Screwed into the rear of a chuck's plunger, this nut holds the head of the drawbar's screw captive against 19.3 kN of pull, and stops the plunger's forward stroke against the chuck's body. Measured from the end of the plunger's boss, which is 50 mm across, the M38 x 1.5 thread goes 21 mm deep and the screw's head, 33 mm across with a 1 mm radius under it, must seat at 18 mm; the screw's 22 mm shank passes out to the rear and has dimples 6 mm behind the boss for a bought M6 x 14 ball detent. The boss runs through a 50 mm hole in the body, and the rim of that hole is the stop. Behind it the body has a recess 220 mm across and 5 mm deep. The nut must not work loose; 600 are needed a year.

One piece can be both retainer and stop if it has a flange wider than the boss. At 62 mm, less a 0.5 mm chamfer, the flange overlaps the hole's rim by 5.5 mm, and by 2.5 mm at the two spanner flats, 55 mm apart.

The flange is 12 mm thick. That puts the detent's M6 hole in its middle, level with the dimples, with 3 mm of steel on each side. An M5 hole 22 mm from the axis takes a set screw that presses on the end of the boss and locks the thread.

The threaded part is 18 mm long, so its end is the seat for the screw's head. The seat's 1 mm chamfer clears the radius under the head, and the pressure on it is about 49 MPa. A relief 3 mm wide lets the flange pull up flat on the boss.

It is turned from 42CrMo4 bought quenched and tempered, milled and drilled, then blackened.

The model, in build123d:

```python
"""Retaining nut. The origin is on the flange's seat."""

from build123d import *

EDGE = 0.5  # broken edge of the flange's seat
CHAMFER = 1
NUT_M, NUT_L, NUT_RELIEF_D, NUT_RELIEF_W, NUT_BORE = 38, 18, 35.7, 3, 22.2
FLANGE_D, FLANGE_T, FLANGE_AF = 62, 12, 55
LOCK_M = 5
LOCK_R = 22
DETENT_M = 6
UP = (Align.CENTER, Align.CENTER, Align.MIN)

bore, thread, relief, flange = NUT_BORE / 2, NUT_M / 2, NUT_RELIEF_D / 2, FLANGE_D / 2
with BuildPart() as nut:
    with BuildSketch(Plane.XZ):
        Polygon((bore, -FLANGE_T), (flange - CHAMFER, -FLANGE_T), (flange, CHAMFER - FLANGE_T), (flange, -EDGE),
                (flange - EDGE, 0), (relief, 0), (relief, NUT_RELIEF_W), (thread, NUT_RELIEF_W), (thread, NUT_L - CHAMFER),
                (thread - CHAMFER, NUT_L), (bore + CHAMFER, NUT_L), (bore, NUT_L - CHAMFER), align=None)
    revolve(axis=Axis.Z)
    Box(FLANGE_AF, FLANGE_D, 2 * NUT_L, mode=Mode.INTERSECT)  # spanner flats
    with Locations((-LOCK_R, 0)):
        Hole(LOCK_M / 2)
    with Locations(Plane((0, 0, -FLANGE_T / 2), z_dir=(1, 0, 0))):
        Cylinder(DETENT_M / 2, flange, align=UP, mode=Mode.SUBTRACT)

result = nut.part
```
